This is the moving plate of a spring-applied motor brake: springs press it on a friction disc, and a magnet pulls it back. Datum: motor axis; angles as on the magnet.
- Magnet: 68 across; inner pole from 21 to 34, outer pole from 52.6. Gap 0.2 new, 0.3 worn.
- Nine springs of 28 N at a radius of 30, every 40° from 10°.
- Friction ring, 46 to 52 across, on the other face. This face takes up to 2.2 N m.
- Three fixed collars, 6.5 across, at a radius of 30, at 70, 190 and 310°, guide the plate and take its torque.
- Screw heads, 7 across and 4 high, stand on the magnet at the same radius, at 30, 150 and 270°.
- A turning hub, 19.5 across, passes the middle. Coil leads need the space beyond a radius of 32 at 110°.
- 6,000 a year.

The plate closes the magnet's circuit, so it must be soft steel, flat, and thick enough for the flux. DC01 strip is stamped to the outline, ground on both faces to 3.8, and blackened without oil to keep its grip on the disc. At the edge of the inner pole the thickness offers π × 34 × 3.8 = 406 mm² to the flux.

It is as wide as the magnet, 68 across with a 21 bore, which clears the hub by 0.75. Three round-ended notches, 6.7 wide, run on the collars with 0.2 of play: 0.38 degrees at a radius of 30. Being open to the rim, they can't jam if the collars stand slightly outside their circle; inward, the round ends leave each collar 0.1.

Three more notches, 8 wide, clear the screw heads by 0.5 a side; without them the heads would hold the plate off the magnet. A flat at a radius of 31.5 lets the leads by. Every spring still lands on full metal.

CAD program (CadQuery, mm):

```python
"""Armature. Slides on the three collars, which take its torque."""

import cadquery as cq

CUP_D = 68
CUP_BORE = 21
BRAKE_R, LEAD_ANGLE = 30, 110
BRAKE_MOUNTS = (30, 150, 270)
COLLARS = (70, 190, 310)
FLAT_R = 31.5
ARMATURE_T = 3.8
SPACER_D = 6.5
SPACER_PLAY = 0.2
HEAD_NOTCH_W = 8


def around(r, angles):
    """Places on a circle, each with its x pointing outward."""
    return [
        cq.Location((0, 0, 0), (0, 0, 1), a) * cq.Location((r, 0, 0)) for a in angles
    ]


def rim_notches(r, angles, width):
    """Round-ended notches from a circle out through the rim."""
    return (
        cq.Workplane("XY")
        .pushPoints(around(r + width, angles))
        .slot2D(3 * width, width)
        .extrude(ARMATURE_T)
    )


def brake_disc():
    """A disc as wide as the magnet, with a flat that lets the coil leads by."""
    flat = (
        cq.Workplane("XY")
        .pushPoints(around(FLAT_R + CUP_D / 2, [LEAD_ANGLE]))
        .rect(CUP_D, CUP_D)
        .extrude(ARMATURE_T)
    )
    return (
        cq.Workplane("XY")
        .circle(CUP_D / 2)
        .circle(CUP_BORE / 2)
        .extrude(ARMATURE_T)
        .cut(flat)
    )


result = (
    brake_disc()
    .cut(rim_notches(BRAKE_R, COLLARS, SPACER_D + SPACER_PLAY))
    .cut(rim_notches(BRAKE_R, BRAKE_MOUNTS, HEAD_NOTCH_W))
)
```
